Four of these bars run front to back along the sides of a dry cabinet, at top and bottom, so 4,000 are needed a year. Each spans 505 mm between 25 mm cube corners, whose 22 mm square plugs enter its ends. Measured from its outer long edge, it must hold two panels at right angles, one along each outer face. Each panel is 5 mm thick with a 2 mm seal, lies between 1.5 and 8.5 mm from that face, and ends 3 mm short of the bar's body. The neighbouring bars hold the same panels and meet this one at the corners. Two shelf uprights are fixed to the inner face with 3.2 mm blind rivets, 217.5 mm either side of mid-length and 20.5 mm from the horizontal outer face. Each upright brings up to 285 N.

The bar needs a constant section with two grooves, so it is extruded in 6063-T6, sawn and anodised. A 25 mm square tube with 1.5 mm walls fits the plugs and lies flush with the corners. A load of 285 N, 35 mm from the end, gives at most 9,975 N·mm. Over a section modulus of about 1,040 mm³ that is only 10 MPa.

Two pairs of 1.5 mm fins form grooves 7 mm wide for panel and seal. The fins are 10 mm high, so a panel that ends 3 mm short still laps them by 7 mm. The tube is cut square to seat on the corners, while the fins are mitred at 45° to meet those of the next bars.

The 3.3 mm rivet holes pass the inner wall only. They lie 10.5 mm from the nearest fin, which leaves room for the riveter's nose.

The part in OpenSCAD (millimetres):

```openscad
// Side bar. It stands along z, its mid-length at z = 0 and its outer long edge at x = y = 0.
// In the cabinet, the face y = 0 is the horizontal outer face.

$fn = 96;

SIZE = 555;  // the cabinet's body is a cube
HALF = SIZE / 2;
TUBE = 25;
WALL = 1.5;
FIN = 10;  // height of the fins that hold a pane
GROOVE = 7;
GROOVE_BACK = GROOVE + 2 * WALL;
EDGE_R = 1;
TIP_R = 0.5;
BAR_L = SIZE - 2 * TUBE;
RIVET_HOLE = 3.3;
UPRIGHT_PITCH = 435;
UPRIGHT_RIVET = BAR_L / 2 + 4.5;  // the riveter's nose clears the fins
eps = 0.01;

// The tube's bore.
module bore() {
    offset(r = TIP_R) offset(delta = -TIP_R)
        translate([WALL, WALL]) square(TUBE - 2 * WALL);
}

// A tube with a pair of fins for each pane, flush with its outer faces.
module bar_section() {
    difference() {
        // round the inner and outer corners
        offset(r = -TIP_R) offset(r = 2 * TIP_R) offset(delta = -TIP_R)
            union() {
                square(TUBE);
                for (p = [0, WALL + GROOVE]) {
                    translate([TUBE - eps, p]) square([FIN + eps, WALL]);
                    translate([p, TUBE - eps]) square([WALL, FIN + eps]);
                }
            }
        // larger radius on the bar's outer edge
        difference() {
            translate([-eps, -eps]) square(EDGE_R + eps);
            translate([EDGE_R, EDGE_R]) circle(EDGE_R);
        }
        bore();
    }
}

// Mitres both ends of the pair of fins that points along x.
module fin_mitres() {
    for (m = [0, 1])
        mirror([0, 0, m])
            translate([0, GROOVE_BACK + TIP_R, 0])
                rotate([90, 0, 0])
                    linear_extrude(GROOVE_BACK + TIP_R + eps)
                        polygon([
                            [TUBE - eps, BAR_L / 2 + eps],
                            [TUBE + FIN + eps, BAR_L / 2 - FIN - eps],
                            [TUBE + FIN + eps, BAR_L / 2 + eps]
                        ]);
}

module side_bar_holes() {
    for (s = [-1, 1])
        translate([TUBE + eps, HALF - UPRIGHT_RIVET, s * UPRIGHT_PITCH / 2])
            rotate([0, -90, 0])
                cylinder(d = RIVET_HOLE, h = WALL + 2 * eps);
}

difference() {
    linear_extrude(BAR_L, center = true) bar_section();
    fin_mitres();
    mirror([1, -1, 0]) fin_mitres();
    side_bar_holes();
}
```
